The top deck of a drone's hub works with a lower deck 38 mm beneath it, centre to centre, to hold six arms at 60° steps, each bringing 147 N m of upward bending. Measured from the centre with x along each arm, the arm clamps take M4 screws at x = 84, 110, 170 and 206, y = ±19.5, and an M3 at (88, 0), and M3 posts stand at (220, ±46); about the lines midway between arms, a cover 444 mm over flats and 472 over corners takes M3 screws at (138, ±40), and 14 mm grommets sit at radius 97. With x along the first arm, a circuit board's M3 posts stand at (±47, ±47), power leads pass within 55 mm of the centre, and drivers must reach screws below at (±58, ±35) and at x = ±89 and ±115, y = ±79 and ±93; 100 a year, used outdoors.

The bending reaches this sheet as a push in its own plane: 147 N m over 38 mm is 3.9 kN per arm. Flat sheet suits that, so I laser-cut it from 2 mm 6061-T6 and anodise it; a hundred a year need no tool.

The outline follows the cover's rim. Between the arms, where little force runs, six windows of 44 × 80 mm save weight. They leave about 95 mm of metal in line with each arm, even beside the screw holes, which gives 20 MPa. Their 12 mm corners avoid sharp notches.

The central opening is 112 mm, just outside the power leads. M4 screws get 4.5 mm holes and the key screws 3.4. The posts and the cover's nuts are clinched into 4.2 mm holes, so nobody has to hold a nut under the sheet. Holes of 9 mm let a driver and a small screw head through to the screws below.

CAD program (CadQuery, mm):

```python
"""Upper plate."""

import math
import cadquery as cq

ARM_COUNT = 6
ARM_STEP = 360 / ARM_COUNT
ARM_Z = 798
CLEAR = {3: 3.4, 4: 4.5, 5: 5.5}
CLINCH_HOLE = {3: 4.2, 4: 5.4}
KEY_R = 88
HUB_R, HUB_FLAT = 236, 222
PLATE_T, HUB_GAP = 2, 36
HUB_BOTTOM = ARM_Z - HUB_GAP / 2 - PLATE_T
UPPER_OPENING = 112
WINDOW_R, WINDOW = 178, (44, 80, 12)  # lightening, under the canopy
LEAD_HOLE_R, LEAD_HOLE_D = 97, 14
SPACER_AT = (220, 46)
CLAMP_BOLT_Y = 19.5
CLAMP_PINCH_RS = (84, 206)
CLAMP_WEB_RS = (110, 170)
ACCESS_D = 9  # over the screws of box and leg sockets
CANOPY_SCREW_AT = (138, 40)
POST_XY = 47
LEG_LEAN = 20
LEG_Y = 86
SKID_X = 376
SKID_Z = 14
SOCKET_SCREW_XS, SOCKET_SCREW_Y = (-9, 17), 7
LEAN = math.radians(LEG_LEAN)
LEG_TOP_X = SKID_X - (HUB_BOTTOM - SKID_Z) * math.tan(LEAN)
TAB_SCREW = (58, 35)


def both_sides(x, y):
    return [(x, -y), (x, y)]


def corners(x, y):
    return [(-x, -y), (x, -y), (x, y), (-x, y)]


def round_the_hub(points, start=0):
    """The points of one arm (start 0) or of one line midway between arms (start 30), repeated all round."""
    angles = [math.radians(start + k * ARM_STEP) for k in range(ARM_COUNT)]
    return [
        (x * math.cos(a) - y * math.sin(a), x * math.sin(a) + y * math.cos(a))
        for a in angles
        for x, y in points
    ]


CLAMP_PINCHES = [p for r in CLAMP_PINCH_RS for p in both_sides(r, CLAMP_BOLT_Y)]
CLAMP_WEB_SCREWS = [p for r in CLAMP_WEB_RS for p in both_sides(r, CLAMP_BOLT_Y)]
CLAMP_HOLES = round_the_hub(CLAMP_PINCHES + CLAMP_WEB_SCREWS)
SPACER_HOLES = round_the_hub(both_sides(*SPACER_AT))
CANOPY_HOLES = round_the_hub(both_sides(*CANOPY_SCREW_AT), ARM_STEP / 2)
POST_HOLES = corners(POST_XY, POST_XY)
TAB_HOLES = corners(*TAB_SCREW)
SOCKET_HOLES = [p for x in SOCKET_SCREW_XS for p in both_sides(x, SOCKET_SCREW_Y)]
LEG_HOLES = [(side * (LEG_TOP_X + x), leg + y) for side in (1, -1) for leg in (-LEG_Y, LEG_Y) for x, y in SOCKET_HOLES]


def hub_blank():
    hexagon = cq.Workplane("XY").polygon(ARM_COUNT, 2 * HUB_FLAT / math.cos(math.pi / ARM_COUNT)).extrude(PLATE_T)
    return cq.Workplane("XY").circle(HUB_R).extrude(PLATE_T).intersect(hexagon)


window_length, window_width, window_radius = WINDOW
windows = (
    cq.Workplane("XY")
    .polarArray(WINDOW_R, ARM_STEP / 2, 360, ARM_COUNT)
    .rect(window_length, window_width)
    .extrude(PLATE_T)
    .edges("|Z")
    .fillet(window_radius)
)

plate = (
    hub_blank()
    .cut(windows)
    .workplane(origin=(0, 0, 0))
    if False
    else cq.Workplane("XY").add(hub_blank().cut(windows).val())
)

holes = (
    cq.Workplane("XY")
    .circle(UPPER_OPENING / 2)
    .extrude(PLATE_T)
    .polarArray(LEAD_HOLE_R, ARM_STEP / 2, 360, ARM_COUNT)
    .circle(LEAD_HOLE_D / 2)
    .extrude(PLATE_T)
    .pushPoints(CLAMP_HOLES)
    .circle(CLEAR[4] / 2)
    .extrude(PLATE_T)
    .polarArray(KEY_R, 0, 360, ARM_COUNT)
    .circle(CLEAR[3] / 2)
    .extrude(PLATE_T)
    .pushPoints(TAB_HOLES + LEG_HOLES)
    .circle(ACCESS_D / 2)
    .extrude(PLATE_T)
    .pushPoints(SPACER_HOLES + CANOPY_HOLES + POST_HOLES)
    .circle(CLINCH_HOLE[3] / 2)
    .extrude(PLATE_T)
)

result = plate.cut(holes)
```
